Four of these carry the swing arms that raise and lower a wheelchair's wheels, so we need 2,400 a year. Each passes through a track beam and links an arm outside to a torque tube inside.

Measure inward from the arm's inner face:

- **Arm:** 10 mm steel plate with a 30 mm hole, lying outward of the datum. It must never turn or come off.
- **Bushes:** two lined plain bushes of 30 mm bore, from 3 to 19 mm and from 37 to 53 mm. The outer one has a 42 mm flange whose face is at 3 mm, and the shaft must locate against it.
- **Torque tube:** bore 30 mm from 55 to 102 mm, with a 12 mm cross hole at 80 mm. This joint must come apart for service.

The wheel's mid-plane lies up to 76 mm outward of the datum and 204 mm from the shaft's axis. It carries up to 1,180 N. The shaft swings up to 95 degrees, slowly, in wet grit.

Bending comes first: 1,180 N acts 87 mm outside the middle of the outer bush. That is 103 N m, or 39 MPa in a 30 mm shaft. Torque is 1,180 N × 0.204 m = 240 N m. Where the 12 mm cross hole weakens the shaft, it gives about 69 MPa in shear. S355 bar carries both and still welds well.

The shaft is turned in one piece, 106 mm long. A 36 mm collar, 2.7 mm thick, runs against the bush flange with 0.3 mm of play and gives the arm a face to sit on. Outside it, a spigot enters the arm for 8 of its 10 mm, and the remaining recess takes the weld.

The journal is 29.94 mm, for a running fit in the bushes and a sliding fit in the tube. It goes in greased, against grit. The cross hole is reamed together with the tube after the arms are set, so that left and right wheels align.

The model, in CadQuery:

```python
"""Stub shaft. The arm's inner face is at z = 0 and z points outward, so distances inward are negative; the _X constants count from the chair's middle."""

import cadquery as cq

PLATE_T = 3
INNER_X = 211
BEAM_GAP = 40
GAP_X = INNER_X + PLATE_T
OUTER_X = GAP_X + BEAM_GAP
SKIN_X = OUTER_X + PLATE_T
SWING_X = 262
SWING_T = 10
STUB_D = 30
SWING_BUSH_T = 2
CROSS_BOLT_X = 182
CROSS_HOLE = 12


def turned(profile):
    """A body of revolution about z from (radius, z) corners."""
    return cq.Workplane("XZ").polyline(profile).close().revolve(360, (0, 0), (0, 1))


STUB_L, STUB_COLLAR, COLLAR_R = SWING_X - CROSS_BOLT_X + 18, SWING_X - SKIN_X - SWING_BUSH_T - 0.3, 18
STUB = [(STUB_D / 2 - 1, -STUB_L), (STUB_D / 2 - 0.03, 1 - STUB_L), (STUB_D / 2 - 0.03, -STUB_COLLAR), (COLLAR_R, -STUB_COLLAR), (COLLAR_R, 0), (STUB_D / 2 - 0.1, 0), (STUB_D / 2 - 0.1, SWING_T - 3), (STUB_D / 2 - 1, SWING_T - 2)]

stub = turned([(0, -STUB_L), *STUB, (0, SWING_T - 2)])
cross_hole = (
    cq.Workplane("YZ", origin=(0, 0, CROSS_BOLT_X - SWING_X))
    .circle(CROSS_HOLE / 2)
    .extrude(STUB_D / 2 + 1, both=True)
)

result = stub.cut(cross_hole)
```
